This part frames the door of a rack server and closes the front of its body, 426 x 177 mm outside. Datum: front face, middle of width and height.

- Door: 403 x 153 mm, centred, needing 2 mm of gap all round.
- Body walls: inner faces 423.6 mm apart, starting 1.2 mm back. The front plate's side flanges lie 1.2 mm inside them and end at heights ±52.5. M3 screws pass through all three, 14 mm back, at heights 0 and ±45.
- Rack ears: each needs two M4 threads inside the wall, 10 mm back, at ±60.
- Lock cam: 14 mm wide, front face 14 mm back, tip 82 mm up. It needs an edge to catch behind.
- Door stops: two lips stand 7.2 mm back, from 172 mm outward, near the top.
- Hinge tails: on the open door each pushes forward with 69 N, 203.5 to 206.5 mm out and 19 to 31 mm below the middle.

We build 3,000 a year, painted to match the body.

The door and its gap give a window of 407 x 157 mm. That leaves side webs 8.3 mm wide, and they cover the whole 3 mm on which the hinge tails push.

I make it from 1.2 mm DC01 steel, laser cut, bent and powder coated. The thickness is set by the slot between wall and front plate, which the side flanges fill. These are 20 mm deep, with 3.8 mm clearance holes for the M3 screws and 5.4 mm holes for clinch nuts that take the ears.

Webs this narrow would be limp, so the top and bottom rails are folded back at the window. Both folds end 6.7 mm back, 0.5 mm before the door's stops. Over the middle 340 mm the upper fold runs on to 13.4 mm. There the cam catches behind it with 0.6 mm of play, its tip 3.5 mm above the fold's lower face. Reliefs at the ends of the bends keep the corners from tearing.

CAD program (CadQuery, mm):

```python
"""Front frame. Its top and bottom rails are folded back out of the window; the lock's cam catches behind the upper fold.

x runs back from the front face, y = 0 is the middle of the width, and z runs up from the underside: the middle of the height is at z = 88.5.
"""

import cadquery as cq

WIDTH = 426
HEIGHT = 177
T = 1.2
MID, SIDE = HEIGHT / 2, WIDTH / 2
WALL = SIDE - T
SIDES = (1, -1)
CLEAR = 3.8  # for an M3 screw whose thread lies beyond a bend
DOOR_WIDTH, DOOR_HEIGHT, DOOR_GAP = 403, 153, 2
DOOR_TOP = MID + DOOR_HEIGHT / 2
CAM_X = 14
CAM_PLAY = 0.6
FOLD_X = CAM_X - CAM_PLAY
FOLD_Y = 170
RAIL_Y = 196
STOP_X = 7.2
EAR_SCREW_X, EAR_SCREW_PITCH = 10, 120
FLUSH = [(14, MID + dz) for dz in (-45, 0, 45)]  # countersunk M3
EAR_POINTS = [(EAR_SCREW_X, MID + s * EAR_SCREW_PITCH / 2) for s in SIDES]

flange, depth = 164, 20
front = cq.Workplane("YZ", origin=(0, 0, MID))

frame = front.rect(WIDTH, HEIGHT).extrude(T).edges("|X").fillet(2)
frame = frame.cut(front.rarray(WIDTH, 1, 2, 1).rect(9, flange + 3).extrude(T))  # bend reliefs

# Side flanges, bent back from the front
channel = (
    cq.Workplane("XY", origin=(0, 0, MID))
    .box(depth, 2 * WALL, flange, centered=(False, True, True))
    .edges("|Z and <X")
    .fillet(2 * T)
)
inside = (
    cq.Workplane("XY", origin=(T, 0, MID))
    .box(depth, 2 * (WALL - T), flange, centered=(False, True, True))
    .edges("|Z and <X")
    .fillet(T)
)
frame = frame.union(channel.cut(inside))

# Window
frame = frame.cut(
    front.rect(DOOR_WIDTH + 2 * DOOR_GAP, DOOR_HEIGHT + 2 * DOOR_GAP)
    .extrude(T)
    .edges("|X")
    .fillet(2)
)

# Rails, folded back out of the window
for s in SIDES:
    edge = MID + s * (DOOR_HEIGHT / 2 + DOOR_GAP)
    relief = cq.Workplane("XY", origin=(0, 0, edge + s * 1.25 * T)).box(
        T, 2 * (RAIL_Y + T), 2.5 * T, centered=(False, True, True)
    )  # bend reliefs
    rail = (
        cq.Workplane("XZ", origin=(0, 0, edge))
        .moveTo(0, s * 4 * T)
        .lineTo(0, s * 2 * T)
        .tangentArcPoint((2 * T, 0), relative=False)
        .lineTo(STOP_X - 0.5, 0)
        .lineTo(STOP_X - 0.5, s * T)
        .lineTo(2 * T, s * T)
        .tangentArcPoint((T, s * 2 * T), relative=False)
        .lineTo(T, s * 4 * T)
        .close()
        .extrude(RAIL_Y, both=True)
    )
    frame = frame.cut(relief).union(rail)

# Upper fold, for the cam
fold = cq.Workplane("XY", origin=(STOP_X - 1, 0, DOOR_TOP + DOOR_GAP)).box(
    FOLD_X - (STOP_X - 1), 2 * FOLD_Y, T, centered=(False, True, False)
)
frame = frame.union(fold)

# Holes through both side flanges
for points, d in ((FLUSH, CLEAR), (EAR_POINTS, 5.4)):
    frame = frame.cut(cq.Workplane("XZ").pushPoints(points).circle(d / 2).extrude(SIDE, both=True))

result = frame
```
